- Covers one face of a tail rotor blade behind its spar; each of two blades has two.
- Datum: the blade's nose across the chord, and the rotor's centre along the span.
- The blade's surface is straight from 33 mm behind the nose, 5.5 mm off the chord line, to the trailing edge at 90 mm.
- Spar: a bonding land from 33 to 40.5 mm, sunk to suit the cover. Rigid foam supports the rest as far as 83 mm; adhesive fills the edge behind it.
- The blade's grip ends at station 129; a tip cap begins at 588.
- The blade turns at 2,965 rpm and pitches about a line 22.5 mm behind the nose. It should balance close to that line.
- Rain, sun, grit.
- 80 a year.

Since the surface is straight, the skin can be a flat rectangle, 454 by 57 mm, cut from sheet with no forming. It starts at station 134, 5 mm clear of the grip, and ends at the tip cap.

Thickness doesn't change the stress from its own pull: density × speed² × (R² − r²)/2 gives about 43 MPa for any sheet. What it changes is balance. The skin's middle lies 39 mm behind the pitch line, so every gram there draws the blade's weight aft. At 0.3 mm a skin weighs 21 g; 0.5 mm would add 14 g to each. The foam keeps so thin a sheet from buckling.

I use 6061 aluminium. It bonds well once prepared, and stands rain and grit better than a plastic film.

CAD program (OpenSCAD, mm):

```openscad
// Tail skin, drawn flat. x = 0 is its inner end, at station 134, and x runs outward along the span;
// y = 0 is the middle of its width, 61.6 behind the nose; z = 0 is its outer face, and z points into the blade.

$fn = 96;

glue = 0.05;
end = 129;
tip = 600;
chord = 90;
lead = 22.5;
thick = 0.12;
lap = 33;
skin = 0.3;
cap = 12;

// Of a NACA four-digit section, at that share of its chord.
function half_thickness(share, chord, thick) =
    5 * thick * chord * (0.2969 * sqrt(share) - 0.126 * share - 0.3516 * pow(share, 2)
        + 0.2843 * pow(share, 3) - 0.1036 * pow(share, 4)) + 0.6 * share;

// Of a blade, so far behind its nose. From the skins' front edge it runs straight to the trailing edge.
function face_height(station) =
    station <= lap
        ? half_thickness(station / chord, chord, thick)
        : skin + glue + (face_height(lap) - skin - glue) * (chord - station) / (chord - lap);

// Front and rear corner of a skin's outer face at its root.
function skin_edge(station) = [lead - station, face_height(station)];

x0 = end + 5;
x1 = tip - cap;
front = skin_edge(lap + 0.2);
rear = skin_edge(chord);
width = norm(rear - front);

translate([0, -width / 2, 0])
    cube([x1 - x0, width, skin]);
```
